- Connects the sleeve of a 3.5 mm headset plug to a pad on a phone's main board. Needed: 2,000,000 a year.
- Datum: x from the socket's mouth, y from the plug axis toward this part's slot, z up from the housing's underside. The axis is at z 2.6.
- Housing slot: x 1.17 to 3.73, y 2.49 to 2.65, floor at z 2.4, open at the top face, z 5.2. From z 4.9 up, its outer wall slopes out by 35°, to y 2.86. The part enters straight from above and must stay put.
- Room between slot and plug: x 1.5 to 2.9, above z 1.7. It runs on forward to x 0.4, but there only within y 2.2 and over a floor that rises from z 2.2 to 3.1. It reaches further in than y 1.5 only above z 2.6.
- Plug: 3.5 mm in a 3.6 mm bore. Touch it near x 1.0; another contact works at x 1.95.
- Pad: x 2.4, y -1.6, at z 5.8 to 6.0 with the phone closed. The next terminal's leaf begins at x 3.7.
- 1 A, 5,000 insertions, -35 to 85 °C.

Two sprung contacts and a fixed middle can be one stamping, so there is no joint in the path. Phosphor bronze strip, 0.14 mm thick, fits the 0.16 mm slot. It is formed in a progressive die, then plated with nickel and gold.

The plate stands on the slot floor, and a barb on each edge holds it. Its leaf bends over the housing and rises to a crowned spoon at z 6.4, so the board presses it 0.4 to 0.6 mm. At about 0.8 N/mm for a 4.2 mm lever, with the give of the neck and bend at its root counted in, that gives roughly 0.3 to 0.5 N.

The plug arm folds up from a tongue under the plate. This lengthens the spring within the pocket's depth; the fold's lowest point is z 1.78. The arm leans 45° over the plug and ends in a dome 0.8 mm wide and 0.28 mm high. The dome rests 1.45 mm from the axis, so the plug bends it 0.3 mm. All bends have a 0.28 mm inside radius, two thicknesses.

CAD program (FreeCAD, mm):

```python
"""Sleeve terminal.

x starts at the leaf's middle, 2.4 from the socket's mouth, and runs away from the mouth until the last line mirrors the part.
y is up from the housing's underside, and z runs from the plate's back toward the plug.
"""

import math
import FreeCAD as App
import Part
from FreeCAD import Vector

HEIGHT = 5.2  # leaves a wall of 0.8 over and under the bore
PLUG_D = 3.5
AXIS_Z = HEIGHT / 2
SLEEVE_X = 1.0
T, ROOT_R = 0.14, 0.15
BEND_R, TURN = 2 * T, 3 * T  # the least inner radius, and the room that a square bend takes
PLATE_Y = 2.65  # back of the plate, from the bore's axis
PLATE_TOP, SHOULDER_L = HEIGHT - 0.3, 0.3
FLARE = 35  # the shoulders lean out to the rim, and leave a wall of 0.7 behind the plates
FOOT, LEAD = 2.4, 0.15  # chamfers of LEAD guide a foot into its slot
BARB = 0.11
BARB_L = 0.3
STAGGER = 0.35
LEAF_W, LEAF_END_W, LEAF_BEND = 1.05, 0.95, HEIGHT  # a leaf's kink and tail stay off the board face over its whole travel
LEAF_X = 2.4
NEAR_FLAT, LEAF_RAMP, LEAF_SLOPE, KINK = 0.55, 2.2, 8, 13
SPOON_W, SPOON_L, RIDGE_H, CURL, TAIL, TAIL_R = 0.85, 1.1, 0.18, 42, 0.15, 0.25  # the crowned end of a leaf
RIDGE = 0, 0.85, 1, 0.95, 0.5, 0.2, 0.15  # its crown, in parts of RIDGE_H, from the step to the tip
ARM_W, HEAD_END, HEAD_R, DOME_D, DOME_H = 1.05, 0.68, 0.45, 0.8, 0.28  # the domed arm
LEAN = 45
FOLD_Z, DOME_PRESS = 2.2, 0.3  # it folds up at FOLD_Z, and its dome stands DOME_PRESS inside the plug's outline
RISER_Y = PLATE_Y - 2 * TURN  # the face of an arm above its fold
SPANS = [(-1.2, -0.75), (0.8, 1.3)]  # the shoulders
FOLD = (-0.85, 0.4)


def polygon(points):
    return Part.Face(Part.makePolygon([Vector(*p) for p in points + points[:1]]))


def offset(x, y, z):
    return App.Placement(Vector(x, y, z), App.Rotation())


def plate():
    """The base plate, with a chamfered foot, a barb on each edge, a neck for the leaf and a tongue."""
    front, rear = SPANS[0][0], SPANS[-1][1]
    left, right = -LEAF_W / 2, LEAF_W / 2
    low, high = FOOT + LEAD, FOOT + LEAD + BARB_L
    outline = [
        (front + LEAD, FOOT),
        (FOLD[0], FOOT), (FOLD[0], FOLD_Z), (FOLD[1], FOLD_Z), (FOLD[1], FOOT),
        (rear - LEAD, FOOT), (rear, low),
        (rear, low + STAGGER), (rear + BARB, high + STAGGER), (rear, high + STAGGER),
        (rear, PLATE_TOP),
        (right, PLATE_TOP), (right, LEAF_BEND), (left, LEAF_BEND), (left, PLATE_TOP),
        (front, PLATE_TOP),
        (front, high), (front - BARB, high), (front, low),
    ]
    roots = [(left, PLATE_TOP), (right, PLATE_TOP), (FOLD[0], FOOT), (FOLD[1], FOOT)]
    blank = polygon([(x, y, 0) for x, y in outline]).extrude(Vector(0, 0, T))
    edges = [
        e for e in blank.Edges
        if any(math.dist(tuple(e.CenterOfMass)[:2], root) < 1e-4 for root in roots)
    ]
    return blank.makeFillet(ROOT_R, edges)


def dome_solid():
    h, r = DOME_H, DOME_D / 2
    ball_r = (r * r + h * h) / (2 * h)
    a = math.degrees(math.acos(r / ball_r))
    return Part.makeSphere(ball_r, Vector(0, 0, h - ball_r), Vector(0, 0, 1), a, 90, 360)


def bent(angle):
    """From the start of a bend to its end."""
    z = TURN if angle > 0 else -BEND_R
    return App.Placement(Vector(0, 0, 0), App.Rotation(Vector(1, 0, 0), angle), Vector(0, 0, z))


def bezier(*poles):
    curve = Part.BezierCurve()
    curve.setPoles(list(poles))
    return curve.toShape()


def spoon():
    """A leaf's end, crowned across its whole width. Its ridge runs out over a curl into the rounded tip."""
    curled = offset(0, SPOON_L, 0) * bent(CURL)
    places = [offset(0, SPOON_L * n / 4, 0) for n in range(5)] + [curled, curled * offset(0, TAIL, 0)]
    widths = [SPOON_W] * 5 + [SPOON_W - TAIL_R / 3, SPOON_W - 1.4 * TAIL_R]
    sections = []
    for at, width, rise in zip(places, widths, RIDGE):
        crown = 2 * rise * RIDGE_H
        p1, p2 = Vector(-width / 2, 0, 0), Vector(width / 2, 0, 0)
        p3, p4 = Vector(width / 2, 0, T), Vector(-width / 2, 0, T)
        section = Part.Wire([
            bezier(p1, Vector(0, 0, -crown), p2),
            Part.makeLine(p2, p3),
            bezier(p3, Vector(0, 0, T - crown), p4),
            Part.makeLine(p4, p1),
        ])
        section.Placement = at
        sections.append(section)
    return Part.makeLoft(sections, True, False, False, 8)


def add_arm(body, at, edges, legs, end_r=0):
    """Bend by bend and leg by leg, from the plate's edge outward. Each leg is (bend, length, left, right)."""
    left, right = edges
    for n, (bend, length, next_left, next_right) in enumerate(legs):
        z = TURN if bend > 0 else -BEND_R
        profile = polygon([(left, 0, 0), (right, 0, 0), (right, 0, T), (left, 0, T)])
        corner = profile.revolve(Vector(0, 0, z), Vector(math.copysign(1, bend), 0, 0), abs(bend))
        corner.Placement = at
        body = body.fuse(corner)
        at = at * bent(bend)
        if length:
            flat = polygon(
                [(left, 0, 0), (right, 0, 0), (next_right, length, 0), (next_left, length, 0)]
            ).extrude(Vector(0, 0, T))
            if end_r and n == len(legs) - 1:
                corners = [
                    e for e in flat.Edges
                    if e.BoundBox.YMin > length - 1e-4 and e.BoundBox.ZLength > T / 2
                ]
                flat = flat.makeFillet(end_r, corners)
            flat.Placement = at
            body = body.fuse(flat)
        at, left, right = at * offset(0, length, 0), next_left, next_right
    return body, at


body = plate()

# The board leaf: over the board face, up a tapered ramp, and past a kink to its spoon.
root, end, step = [(-w / 2, w / 2) for w in (LEAF_W, LEAF_END_W, SPOON_W)]
legs = [(90, NEAR_FLAT, *root), (-LEAF_SLOPE, LEAF_RAMP, *end), (-KINK, 0, *step)]
body, tip = add_arm(body, offset(0, LEAF_BEND, 0), root, legs)
leaf_end = spoon()
leaf_end.Placement = tip
body = body.fuse(leaf_end)

# The arm folds up from under the plate, and leans over the plug until its dome is reach from the axis.
reach = PLUG_D / 2 - DOME_PRESS
middle, half, w, a = sum(FOLD) / 2, (FOLD[1] - FOLD[0]) / 2, ARM_W / 2, math.radians(LEAN)
shift, head_r, knee = middle - (SLEEVE_X - LEAF_X), reach + DOME_H, BEND_R * math.tan(a / 2)
riser = AXIS_Z + (head_r - RISER_Y * math.cos(a)) / math.sin(a) - knee - FOLD_Z
head = (RISER_Y - head_r * math.cos(a)) / math.sin(a) - knee + HEAD_END
legs = [(180, riser, 0.6 * shift - w, shift + w), (-LEAN, head, shift - w, shift + w)]
fold_at = App.Placement(Vector(middle, FOLD_Z, 0), App.Rotation(Vector(0, 0, 1), 180))
body, tip = add_arm(body, fold_at, (-half, half), legs, HEAD_R)
place = tip * App.Placement(Vector(shift, -HEAD_END, 0), App.Rotation(Vector(0, 1, 0), 180))
dome = dome_solid()
dome.Placement = place
hollow = dome_solid()
hollow.Placement = place * offset(0, 0, -T)
body = body.fuse(dome).cut(hollow)

# Tabs on the plate's top edge, which lean out along the slot's lead-in.
for span in SPANS:
    body, tip = add_arm(body, offset(0, PLATE_TOP, 0), span, [(-FLARE, SHOULDER_L, *span)])

result = body.removeSplitter().mirror(Vector(0, 0, 0), Vector(1, 0, 0))
Part.show(result)
```
